- Holds the rear bearing of a hollow motor axle between a strain wave gear and its motor, in a robot joint.
- Datum: the gear's rear face, square to the axis; heights run toward the motor.
- Housing: bore 110 mm. Twelve M4 screws on a 102 mm circle, at 15° and every 30° on, pass through gear and plate into the housing.
- Bearing: 42 mm outside, 30 mm bore, 7 mm wide, from 5 mm below the datum to 2 mm above. It takes about 120 N of thrust in both directions.
- A snap ring 1.5 mm thick for a 43.2 mm groove is available. On the motor side, the axle carries a ring 33.7 mm across against the bearing.
- The gear's cup leaves a space 60 mm across below the datum.
- The bearing must run true to the gear within a few hundredths of a millimetre.
- 4,500 a year.

The bearing must be held both ways and run true, so its seat and the plate's outside are turned together. The material is aluminium 6061-T6. It sits inside the joint and is left bare.

The disc is 109.95 mm across, with 0.05 mm of play in the housing, and 4 mm thick. The gear's screws clamp it through twelve 4.5 mm holes, so it needs no fasteners of its own.

Most of the bearing lies below the datum, in a hub that uses the free space inside the gear's cup. The hub is 48 mm across and reaches 8.55 mm down. This keeps the plate flat toward the motor.

The seat is 41.99 mm, a light press. A lip 2 mm thick stops the bearing on the motor side, and the snap ring's groove holds it on the other. The lip's bore is 39 mm, so the axle's ring turns 2.6 mm clear of it.

The part in CadQuery (millimetres):

```python
"""Large end plate."""

import cadquery as cq

PRESS = 0.02
LEAD_IN = 0.5
EDGE_BREAK = 0.3
CLEARANCE = {2: 2.2, 3: 3.4, 4: 4.5, 6: 6.6}
screw = 4
# hat-type strain wave gear, catalogue size 25
gear_d = 110
gear_screw_r = 51
gear_screws = 12
# motor, axle and bearings (bore, outside, width, inner ring)
end_plate_t = 4
end_plate_play = 0.05
rear_bearing = (30, 42, 7, 33.8)
# snap ring (groove, width, thickness): the rear bearing takes the gear's thrust both ways
bore_ring = (43.2, 2.3, 1.5)
STOP_T = 2
GROOVE_PLAY = 0.05
ROOT_R = 0.5

# The rear bearing lies between its lip and a snap ring.
seat_r = (rear_bearing[1] - PRESS / 2) / 2
groove_r = bore_ring[0] / 2
lip_r = seat_r - 1.5
collar_r = seat_r + 3
end_plate_r = (gear_d - end_plate_play) / 2
top = end_plate_t
high = top - STOP_T - rear_bearing[2]
low = high - bore_ring[2] - GROOVE_PLAY
bottom = low - STOP_T

plate = (
    cq.Workplane("XZ")
    .moveTo(seat_r, bottom + LEAD_IN)
    .lineTo(seat_r + LEAD_IN, bottom)
    .lineTo(collar_r - LEAD_IN, bottom)
    .lineTo(collar_r, bottom + LEAD_IN)
    .lineTo(collar_r, -ROOT_R)
    .tangentArcPoint((collar_r + ROOT_R, 0), relative=False)
    .lineTo(end_plate_r - EDGE_BREAK, 0)
    .lineTo(end_plate_r, EDGE_BREAK)
    .lineTo(end_plate_r, top - LEAD_IN)
    .lineTo(end_plate_r - LEAD_IN, top)
    .lineTo(lip_r + EDGE_BREAK, top)
    .lineTo(lip_r, top - EDGE_BREAK)
    .lineTo(lip_r, top - STOP_T)
    .lineTo(seat_r, top - STOP_T)
    .lineTo(seat_r, high)
    .lineTo(groove_r, high)
    .lineTo(groove_r, low)
    .lineTo(seat_r, low)
    .close()
    .revolve(360, (0, 0, 0), (0, 1, 0))
)

plate = (
    plate.faces(">Z")
    .workplane(origin=(0, 0, top))
    .polarArray(gear_screw_r, 180 / gear_screws, 360, gear_screws)
    .hole(CLEARANCE[screw])
)

result = plate
```
